In a capping machine, a shuttle slides 60 mm to bring one cap from a magazine to a suction cup. This part is the floor under the shuttle and holds the magazine and the shuttle's cylinder.

- Datum: the magazine's axis and the floor's top. Y is the shuttle's way out, X is across it.
- The shuttle is 28 mm wide. At Y = 60 the suction cup takes the cap and, with the shuttle gone, carries it down past the floor. Cup and cap need a radius of 10 mm.
- The magazine block is held by M4 screws at X ±22, Y ±20, which reach 9 mm below the floor's top.
- The cylinder's plate stands at Y = −86, with M5 screws at X ±21, 6 mm below the top, reaching 11 mm in.
- An upright plate, X −66.25 to −54.25, carries the floor, which hangs from its lower edge. It has M6 threads at X −60.25, Y −26 and 31.
- Loads: 120 N from the cylinder, 5 N from the suction cup.
- 60 a year.

Everything meets on one level, so I make it a single flat plate and mill it: the shuttle wants a flat floor, and the cylinder's edge must be square to its travel.

The plate is 12 mm thick. That puts the M5 edge threads at mid-thickness, 6 mm down, with 3.5 mm of metal above and below. It also leaves room for the 9 mm of M4 screw.

In Y it runs from −86 to 44 mm. Ending at 44 leaves 16 mm to the suction cup's axis, so a cap of 10 mm radius passes with 6 mm to spare. The shuttle's front hangs out over that edge when it delivers, but it carries only 5 N there. In X the plate starts flush with the upright's back, at −66.25, and ends at 30, just past the magazine screws.

Two 6.6 mm holes take the M6 screws from below. Aluminium is stiff enough and quick to mill and tap.

CAD program (build123d, mm):

```python
"""Cap track, the floor under the shuttle. X and Y point as in the brief, but the magazine's axis stands at X 147.25, Y -18.95,
and the floor's top is at Z 12."""

import math
from itertools import product as pairs
from build123d import *

UP = (0, 0, 1)
RIGHT = (1, 0, 0)
BACK = (0, 1, 0)
STANDING = (Align.CENTER, Align.CENTER, Align.MIN)
CLEAR = {3: 3.4, 4: 4.5, 5: 5.5, 6: 6.6, 8: 9, 10: 11, 12: 13.5}  # ISO 273, medium


def both(size):
    return (-size, size)


def grid(xs, ys, zs=0):
    """Every combination of the given coordinates."""
    return list(pairs(*(v if isinstance(v, (tuple, list)) else (v,) for v in (xs, ys, zs))))


def polar(radius, angle, z=0):
    return (radius * math.cos(math.radians(angle)), radius * math.sin(math.radians(angle)), z)


WHEEL_AT = (-30, -10)
PITCH_R = 235
VIAL_ROOM = 1  # a vial's play in the wheel that brings it under the suction cup; half of it counts in PICK_AT
PLACE_ANGLE = 150
PLACE_AT = (-275, 255, 0, -90)
BLOCK_FRONT = 56
PLATE_T = 12
PICK_AT = polar(PITCH_R + VIAL_ROOM / 2, PLACE_ANGLE)
PICK_X, PICK_Y = PLACE_AT[1] - WHEEL_AT[1] - PICK_AT[1], WHEEL_AT[0] + PICK_AT[0] - PLACE_AT[0]
FACE_SPACER = 25
FACE_BACK = BLOCK_FRONT + FACE_SPACER
FACE_X = FACE_BACK + PLATE_T / 2
LOWER_SCREWS = (-45, 12)
SHUTTLE_STROKE = 60
TRACK_END = -105
MAGAZINE_Y = PICK_Y - SHUTTLE_STROKE
MAGAZINE_SCREWS = grid(both(22), both(20))
PLATE_SCREWS = both(21)


def facing(point, way, x_dir=None):
    """A place whose z points along way."""
    return Location(Plane(point, x_dir=x_dir or (BACK if abs(way[0]) > 0.9 else Vector(RIGHT) - Vector(way) * way[0]), z_dir=way))


def moved(frame, points):
    return [tuple((frame * Pos(*p)).position) for p in points]


def hole(d, points, way, depth):
    with Locations(*[facing(p, way) for p in points]):
        Cylinder(d / 2, depth, align=STANDING, mode=Mode.SUBTRACT)


def outline(points, radius=0, plane=Plane.XY):
    """A face through points; a third number is that corner's own radius."""
    face = Face(Wire.make_polygon([(p[0], p[1], 0) for p in points]))
    for p in points:
        if r := p[2] if len(p) > 2 else radius:
            face = face.fillet_2d(r, [face.vertices().sort_by_distance((p[0], p[1], 0))[0]])
    return plane * face


def slab(points, thickness, radius=0, plane=Plane.XY, mode=Mode.ADD):
    extrude(outline(points, radius, plane), thickness, dir=plane.z_dir, mode=mode)


def oblong(xs, ys):
    return [(xs[0], ys[0]), (xs[1], ys[0]), (xs[1], ys[1]), (xs[0], ys[1])]


with BuildPart() as part:
    slab(oblong((FACE_BACK, PICK_X + 30), (TRACK_END, PICK_Y - 16)), PLATE_T, 3)
    hole(CLEAR[6], grid(FACE_X, LOWER_SCREWS), UP, PLATE_T)
    hole(4, moved(Pos(PICK_X, MAGAZINE_Y), MAGAZINE_SCREWS), UP, PLATE_T)
    hole(5, grid([PICK_X + s for s in PLATE_SCREWS], TRACK_END, PLATE_T / 2), BACK, 14)

result = part.part
```
